Eighty times a year, a 1.5 mm polyethylene cord has to be joined to an M4 stud that stands out 6 mm, either on a load cell or on a plain connector. The cord ends in a spliced eye, or in a knotted loop where it is retied for each wearer. It pulls in line with the stud, with at most 351 N, or 701 N if the cord beside it goes slack, before any friction on the way is taken off. The joint hangs beside a walking wearer's boot, so it should be small and smooth, and it must not cut the braid.

A spliced eye keeps more of a braid's strength than a knot or clamp, so the fitting gives it something round to lie on. That is a 3 mm dowel across a small turned body of 7075-T6, 10 mm in diameter and 16 mm long.

The lower end is tapped M4 to 6.5 mm, just over the stud's 6 mm. The cord enters at the top through a 6 mm hole with a broken edge. A 5 mm window runs through the body at right angles to the dowel, so the eye can be brought round it. Below the dowel, 1.5 mm remain to the window's floor, which is the cord's thickness. The hole above the dowel is as wide as the eye, which measures 3 + 2 × 1.5 = 6 mm there. In a 4.5 mm hole the taut cord would be pressed 0.75 mm inward on each side by the edge where hole and window meet, which can cut the braid. Where the cord passes it, that inner edge is also broken by 0.3 mm. Beside the hole, 2 mm of wall remain on each side to hold the dowel against the cord's pull.

The dowel's hole is reamed to 2.98 mm, because the press fit alone keeps it in. It is as long as the body is wide, so only the rims of its flat ends stand out from the round body, by about 0.15 mm. Beside window and dowel about 16 mm² of metal remain: 351 ÷ 16 = 22 MPa, and twice that with the neighbouring cord slack.

CAD program (CadQuery, mm):

```python
"""Cord end. Threaded from z = 0. The cord's spliced eye comes in at the top and lies round a dowel, which crosses the window."""

import cadquery as cq

PITCH = {3: 0.5, 4: 0.7, 5: 0.8}
EDGE = 0.3  # broken edges and lead-ins
END_D, END_L, END_THREAD, END_WINDOW, END_WINDOW_Z, END_DOWEL_Z, END_HOLE = 10, 16, 6.5, 5, 10.3, 10.8, 6  # the hole is as wide as the eye round its dowel
END_BURR = 4  # diameter of the slanted cut that breaks the edge between hole and window
END_DOWEL_HOLE = 2.98  # reamed under size, since its fit alone keeps the dowel that carries the cord

r, core = END_D / 2, (4 - PITCH[4]) / 2
inset = END_BURR / 2 / 2 ** 0.5 - EDGE / 2  # from that edge to the middle of the cut, inward and down

end = (
    cq.Workplane("XZ")
    .polyline([(2, 0), (r - EDGE, 0), (r, EDGE), (r, END_L - 1), (r - 1, END_L), (END_HOLE / 2 + 0.6, END_L), (END_HOLE / 2, END_L - 0.6), (END_HOLE / 2, END_WINDOW_Z), (core, END_WINDOW_Z), (core, END_THREAD), (2, END_THREAD)])
    .close()
    .revolve(360, (0, 0), (0, 1))
)
window = cq.Workplane("XZ", origin=(0, 0, END_WINDOW_Z)).circle(END_WINDOW / 2).extrude(END_D, both=True)
end = end.cut(window)
for side in (-1, 1):  # breaks the inner edge where the cord passes
    slant = cq.Plane(
        origin=(0, side * (END_HOLE / 2 - inset), END_WINDOW_Z + END_WINDOW / 2 - inset),
        xDir=(1, 0, 0),
        normal=(0, -side, 1),
    )
    end = end.cut(cq.Workplane(slant).circle(END_BURR / 2).extrude(1, both=True))
dowel_hole = cq.Workplane("YZ", origin=(0, 0, END_DOWEL_Z)).circle(END_DOWEL_HOLE / 2).extrude(END_D, both=True)
end = end.cut(dowel_hole)

result = end
```
